Two halves of a satellite's pressurised compartment are bolted together at a ring. The bolts sit inside the wall, so their pull tries to roll the ring. This part stiffens that corner from within.

- Datum: the compartment's axis and the ring's underside.
- The wall is 12 mm aluminium 5052. Its inside radius is 1,244 mm at the ring and shrinks by 83 mm per metre below it.
- The ring, of the same alloy, spans radii from 1,152 to 1,262 mm. Its bolts lie at 1,198 mm.
- Gas at 1 bar pulls on the bolts with 441 kN in all, shared by 36 of these parts. The sideways load of the launch adds up to 8 kN at the worst of them.
- A loaded deck, 2,254 mm across, is lowered past them.
- Nothing may pierce wall or ring.

Thirty-six are needed for the one craft built each year.

Each part's share of the gas load is 441 / 36 = 12.3 kN, and the launch adds up to 8 kN. They act 52 mm inside the middle of the wall: about 1,060 N m. A flat triangular web takes that as bending in its own plane and needs no holes. It is cut by laser from 12 mm aluminium 5052-H32, as thick as the wall, and welded to wall and ring.

Under its clipped corner, 12 mm below the ring, it is 79 mm deep, from the wall in to 1,164 mm, and the pull acts 51 mm inside the middle of the wall. If it took the whole moment alone, it would see 20,300 x 51 / (12 x 79² / 6) = 83 MPa. That is too much beside a weld, where 5052-H32 softens to a yield of about 65 MPa. But the wall bends with it. With 109 mm of wall, half of what lies between two gussets, it forms a T of 2,256 mm² and 1.65 million mm⁴, whose centroid lies 19.1 mm inside the middle of the wall. The pull of 20.3 kN then has a lever of 31.9 mm, and the inner edge sees 648,000 x 65.9 / 1,650,000 + 20,300 / 2,256 = 35 MPa. The inner edge stays 37 mm clear of the passing deck.

Below the ring it tapers over 300 mm to a 10 mm foot, so the moment fades into the wall instead of ending at a hard corner. The outer edge follows the cone with 0.05 mm for fit-up.

A square outer corner would fill the angle between wall and ring, where the weld that joins those two needs room for its bead. So that corner is clipped by 12 x 12 mm. The 68 mm left at the ring is centred on the bolts' circle, and carries their pull at 20,300 / (12 x 68) = 25 MPa.

The model, in FreeCAD:

```python
"""Seal gusset. Leads the bolts' pull past the ring's weld into the wall.

x is the radius from the compartment's axis and y the height: the ring's underside lies at y = 6505, not at 0.
The plate's thickness is centred on z = 0.
"""

import math
import FreeCAD as App
import Part
from FreeCAD import Vector


class Taper:
    """A cone about the hull's axis, through two radii at two heights."""

    def __init__(self, r0, z0, r1, z1):
        self.r0, self.z0, self.z1, self.slope = r0, z0, z1, (r1 - r0) / (z1 - z0)

    def r(self, z, beyond=0):
        return self.r0 + self.slope * (z - self.z0) + beyond * math.hypot(1, self.slope)


FIT_UP = 0.05  # gap at a seam before it is welded
FRAME_T = 20
TELESCOPE = Taper(990, 4160, 1085, 5280)
INSTRUMENT, INSTRUMENT_T = Taper(1158, TELESCOPE.z1 + 2 * FRAME_T, 1256, 6505), 12  # sealed at 1 bar: the outside of its wall, and the wall's thickness
GLAND_RADII = (1164, 1172)
SEAL_GUSSET_H = 300
WELD_CLIP = 12  # off the outer corner, to clear the weld between wall and ring


def web(points, t):
    """A flat rib or gusset."""
    corners = [Vector(u, v, -t / 2) for u, v in points]
    outline = Part.makePolygon(corners + corners[:1])
    return Part.Face(outline).extrude(Vector(0, 0, t))


top, clip, foot = ((INSTRUMENT.r(z, -INSTRUMENT_T - FIT_UP), z) for z in (INSTRUMENT.z1, INSTRUMENT.z1 - WELD_CLIP, INSTRUMENT.z1 - SEAL_GUSSET_H))

result = web([foot, clip, (top[0] - WELD_CLIP, top[1]), (GLAND_RADII[0], top[1]), (GLAND_RADII[0], top[1] - 12), (foot[0] - 10, foot[1])], INSTRUMENT_T)
Part.show(result)
```
